The upright side wall of a mower's hood lets air to the engine and backs a coloured trim rail.

Datum: x rearward from the machine's front datum, z from the ground.

- Below: the side panel's top edge, from x 68, z 508 to x 650, z 449.
- Front: the bonnet's edge, from x 54, z 530 to x 248, z 598.
- Above: the trim rail's underside, z 619 at x 250, 636 at x 732 and 600 at x 854.
- Behind: the bridge that ties the hood's two walls, welded to the wall's inner face from x 765, z 626 to x 850, z 601.
- Trim screws: M6 at (158, 527), (258, 539) and (551, 581), from outside only.
- A gearbox stands in the wall's plane, its round top 68 mm in radius about x 732, z 427. The hood is lowered over it.
- Openings at most 17 mm across, to keep hands and twigs out.
- Rain and vibration; one per side, 600 a year.

The wall must breathe, hold three screws and drop over a gearbox. A flat sheet of 1.5 mm DC01 can do all of it. Without folds, one blank serves both sides of the machine.

Hexagons 13 mm across flats, at 21 mm pitch in staggered rows 16 mm apart, open 45% of the patterned area. They leave about 6 mm of steel between them. The pattern keeps to the middle of the sheet, so its edges stay whole for welding to panel, bonnet and the bridge behind.

The lower edge rises in an arch over the gearbox. It is open downward, so the hood can be lowered, and passes about 13 mm above the gearbox's top at z 495. A plainer arch, 25 to 32 mm from the gearbox, would miss the limit of 17 mm and let a hand in. So would a wall that ended at the trim rail behind the gearbox: it would leave a hole over 40 mm high down to the frame's side plate, whose top is at z 448. The edge therefore keeps 12 to 14 mm from the gearbox: it follows the round top from the panel to x 788, z 484, then runs down beside the gearbox's flank at 45° to x 822, z 450, and level from there to x 864, 2 mm short of the rear housing's side. The side plate stands 18.5 mm outside the wall, which is still too far, so the hood's designer is asked for a strip of 20 x 4 mm steel, 40 mm long, welded to the wall's outer face along the level edge, from x 822 to 862. It leaves 14.5 mm. It is a piece of its own, because this sheet serves both sides and the strip must lie on the outer face of each. The model still lacks this strip.

Three 8.7 mm holes take clinch nuts, since nobody can hold a nut inside. The sheet is laser-cut, its edges brushed, and powder-coated after welding with the nuts' seats masked.

CAD program (build123d, mm):

```python
"""Mesh. Honeycomb wall behind the shoulder rail, with an arch over the gearbox."""

import math
from build123d import *

CLINCH = {4: (5.4, 7.9, 2), 5: (6.4, 8.7, 2), 6: (8.7, 11, 4)}  # self-clinching nuts: hole, body, height
SKIN = 1.5
WALL_Y = 355  # mesh wall; the shoulder rail lies on it
LEDGE_Z = 279
LEDGE_X = -129
NOSE_LEAN, LEDGE_RISE, ROOF_RISE, ROOF_FALL, PANEL_FALL = (math.tan(math.radians(a)) for a in (5.5, 11, 2, 16.5, 5.8))
NOSE_Z, NOSE_Y, NOSE_FOOT_Y = 483, 188, 160
CHEEK_X, CHEEK_Z = 54, 530
BROW_X, BROW_Y, BROW_Z = 95, 162, 572.5
SHOULDER_X = 248
ROOF_X = 250
ROOF_Z = 619
ROOF_END = 732
RAIL_BACK = 854
PANEL_Y = 361
PANEL_Z = 508
PANEL_END = 650
SHOULDER_SCREWS = ((158, 527), (258, 539), (551, 581))


def nose_x(z):
    return LEDGE_X - (z - LEDGE_Z) * NOSE_LEAN


def roof_z(x):
    """Underside of the shoulder rails: it rises gently, then falls to the rear housing."""
    return ROOF_Z + (min(x, ROOF_END) - ROOF_X) * ROOF_RISE - max(x - ROOF_END, 0) * ROOF_FALL


def panel_z(x):
    return PANEL_Z - (x - PANEL_HEAD[0]) * PANEL_FALL


def on(facet, x=None, y=None, z=None):
    """The point in the plane of a facet's first three corners that has the two given coordinates."""
    a, b, c = (Vector(p[:3]) for p in facet[:3])
    normal, known = (b - a).cross(c - a), (x, y, z)
    rest = normal.dot(a) - sum(n * v for n, v in zip(normal, known) if v is not None)
    return tuple(rest / n if v is None else v for n, v in zip(normal, known))


NOSE_CORNER = (nose_x(NOSE_Z), NOSE_Y, NOSE_Z)
NOSE_FOOT = (nose_x(LEDGE_Z + 3), NOSE_FOOT_Y, LEDGE_Z + 3)
CHEEK_CORNER = (CHEEK_X, WALL_Y, CHEEK_Z)
BROW = (BROW_X, BROW_Y, BROW_Z)
CHEEK = (NOSE_FOOT, NOSE_CORNER, CHEEK_CORNER)
SHOULDER = (NOSE_CORNER, BROW, CHEEK_CORNER)
PANEL_HEAD = on(CHEEK, y=PANEL_Y, z=PANEL_Z)


def outline(*corners):
    """A face through corners (x, y) or (x, y, radius)."""
    face = Face(Wire.make_polygon([c[:2] for c in corners]))
    for x, y, radius in (c for c in corners if len(c) > 2):
        face = face.fillet_2d(radius, [face.vertices().sort_by_distance((x, y, 0))[0]])
    return face if face.normal_at().Z > 0 else -face


step = lambda x: (x, panel_z(x) + SKIN * math.hypot(1, PANEL_FALL))
shoulder = on(SHOULDER, SHOULDER_X, WALL_Y)
window = outline((262, 509), (300, 498), (640, 464), (646, 503), (674, 527), (738, 535), (732, 562), (364, 559))
cells = [(x, z) for row in range(6) for k in range(23) if window.is_inside((x := 268 + 21 * k + 10.5 * (row % 2), z := 552 - 16 * row))]
with BuildPart() as mesh:
    with BuildSketch(Plane.XZ):
        add(outline(on(SHOULDER, CHEEK_X + 5, WALL_Y)[::2], shoulder[::2], (ROOF_X + 4, shoulder[2]), (ROOF_X + 10, roof_z(ROOF_X) - 3), (ROOF_END, roof_z(ROOF_END) - 3),
                    (RAIL_BACK - 6, roof_z(RAIL_BACK - 6) - 0.5), (RAIL_BACK + 18, 505), (RAIL_BACK + 10, 494), (RAIL_BACK + 10, 450),  # 2 short of the rear housing's side
                    (822, 450), (770, 503, 60), (717, 511, 60), (671, 485, 60),  # 12 to 14 from the gearbox, to keep hands out
                    step(PANEL_END + 4), step(PANEL_HEAD[0] + 8)))
        with Locations(*cells):
            RegularPolygon(7.6, 6, rotation=90, mode=Mode.SUBTRACT)
        with Locations(*SHOULDER_SCREWS):
            Circle(CLINCH[6][0] / 2, mode=Mode.SUBTRACT)
    extrude(amount=SKIN)

result = mesh.part
```
